In a thermal cycler's lid, a hand wheel sets the height of a heated plate by way of a vertical screw. The screw turns in the lid without rising; a nut on it carries the plate. Datum: the underside of the thrust washer, on the axis.

- Washer: nylon, 8.4 x 16 x 1 mm, under the lid's bearing.
- Bearing: 8.1 mm bore, from 1 to 8 mm above the datum.
- Wheel: plastic hub with a 6.0 mm bore, 12 mm deep, starting 8.4 mm above. It must not slip.
- Nut: brass, M8 x 1.25 left-hand, 11.2 mm long. Its top travels from 1.5 to 12.5 mm below the datum and needs a stop at the upper end.
- Heated plate: with the tallest tubes its top comes to 23.7 mm below.

Clockwise must lower the plate, and the setting must hold by itself. Push: 112 N upward; torque: up to 0.2 N·m. Condensate and warmth surround it. Yearly quantity: 1,500.

All the features are round and on one axis, so the screw is turned from bar. Stainless 303 cuts easily and does not rust in condensate.

A 14 mm collar, 1.5 mm thick, passes the push to the washer: 112 N on 98 mm² is 1.1 MPa. Its lower face is the nut's upper stop. A relief of 6.2 mm diameter, 2.5 mm long, lets the threading tool run out and the nut reach the collar. Even there the push gives only 112/30 = 3.7 MPa, and the torque at most 16 x 200/(π x 6.2³) = 4.3 MPa.

The left-hand M8 x 1.25 thread makes clockwise lower the plate. Its lead angle is atan(1.25/(π x 7.2)) = 3.2°, well under a friction angle of about 8°, so the height holds. The thread ends 19.5 mm below the datum, 4 mm clear of the plate, and still fills about 6 mm of the lowered nut.

Above the collar, a 7.9 mm journal runs in the bearing. It is 8.4 mm long, which leaves 0.4 mm of end play. The 6.06 mm end presses 11.5 mm into the wheel.

CAD program (build123d, mm):

```python
"""Lead screw."""

from build123d import *

ROOF_Z = 166
HUB_Z = 172
END_PLAY = 0.4  # of the lead screw
COLLAR_Z = ROOF_Z - 2
SCREW_THREAD, SCREW_RELIEF, SCREW_COLLAR, SCREW_JOURNAL, SCREW_TIP = (8, -19.5), (6.2, -4), (14, -1.5), (7.9, HUB_Z + END_PLAY - COLLAR_Z), (6.06, 19.9)  # d and z; the tip is knurled


def raised(face, z0, z1, taper=0):
    """The face drawn from z0 to z1; it narrows on the way by the taper."""
    with BuildPart() as body:
        extrude(Pos(0, 0, z0) * face, abs(z1 - z0), dir=(0, 0, z1 - z0))
    sides = lambda solid: [f for f in solid.faces() if f.bounding_box().size.Z > 0.01]
    neutral = Plane((0, 0, z0), z_dir=(0, 0, z1 - z0))
    return Part([s.draft(sides(s), neutral, taper) for s in body.solids()]) if taper else body.part


def posts(places, d, z0, z1, taper=0):
    with BuildSketch() as face:
        with Locations(*places):
            Circle(d / 2)
    return raised(face.sketch, z0, z1, taper)


with BuildPart() as screw:
    for (d, z0), z1 in ((SCREW_THREAD, SCREW_RELIEF[1]), (SCREW_RELIEF, SCREW_COLLAR[1]), (SCREW_COLLAR, 0), (SCREW_JOURNAL, 0), (SCREW_TIP, SCREW_JOURNAL[1])):
        add(posts([(0, 0)], d, z0, z1))
    chamfer(screw.edges().group_by(Axis.Z)[0], 0.9)
    chamfer(screw.edges().group_by(Axis.Z)[-1], 0.5)

result = screw.part
```
